Please design the axle on which the elbow's two actuators swing. It spans the robot's lower arm, between two legs whose inner faces are 304 mm apart; each leg is 32 mm wide. It can't pass through the legs. Instead, a 20 mm steel stub comes in through each leg and reaches 30 mm beyond its inner face to carry your part. A 16 mm rod inside it pulls the two stubs together, so that the legs close firmly on its ends.

The actuators have 30 mm bores. Measured from the middle, one sits 48 mm to the left and the other 58 mm to the right. Each pushes with up to 3 kN, in the same direction. Rain reaches it. One per robot, 25 robots a year.

The draw rod has to pass through, so the axle is a tube. The outside is 29.9 mm, a running fit in the 30 mm actuator bores. The 19 mm bore clears the 16 mm rod.

Taking support at the middle of each leg, the span is 336 mm and the larger moment is 2,911 N × 0.12 m = 349 N m. The section is about 2,200 mm³, which gives 159 MPa. 42CrMo4 carries that easily; it is turned, the outside ground, and zinc plated.

Each end is opened to 20 mm for 32 mm, so a stub reaching in 30 mm never bottoms. The moment there has fallen to about 148 N m, so the thinner wall sees only some 70 MPa.

At 303.8 mm the tube is 0.2 mm shorter than the gap. It drops in between the legs, and the rod then draws them onto its ends. Chamfers guide stubs and actuators on.

CAD program (CadQuery, mm):

```python
"""Anchor tube."""

import cadquery as cq

RUNNING = 0.05
LEAD_IN = 0.5
LEG = 32
LEG_Y = 168
PIVOT_D = 20
LEG_IN = LEG_Y - LEG / 2
ANCHOR_D = 30
ANCHOR_BORE = 19
STUB_IN = 30
ANCHOR_L = 2 * LEG_IN - 0.2

r, depth = ANCHOR_D / 2 - RUNNING, STUB_IN + 2
tube = (
    cq.Workplane("XY")
    .circle(r)
    .extrude(ANCHOR_L)
    .edges("%CIRCLE")
    .chamfer(1)
    .faces(">Z")
    .workplane()
    .hole(ANCHOR_BORE)
    .faces(">Z")
    .workplane()
    .hole(PIVOT_D, depth)
    .faces("<Z")
    .workplane()
    .hole(PIVOT_D, depth)
    .faces("<Z or >Z")
    .edges(cq.selectors.RadiusNthSelector(0))
    .chamfer(LEAD_IN)
)

result = tube
```
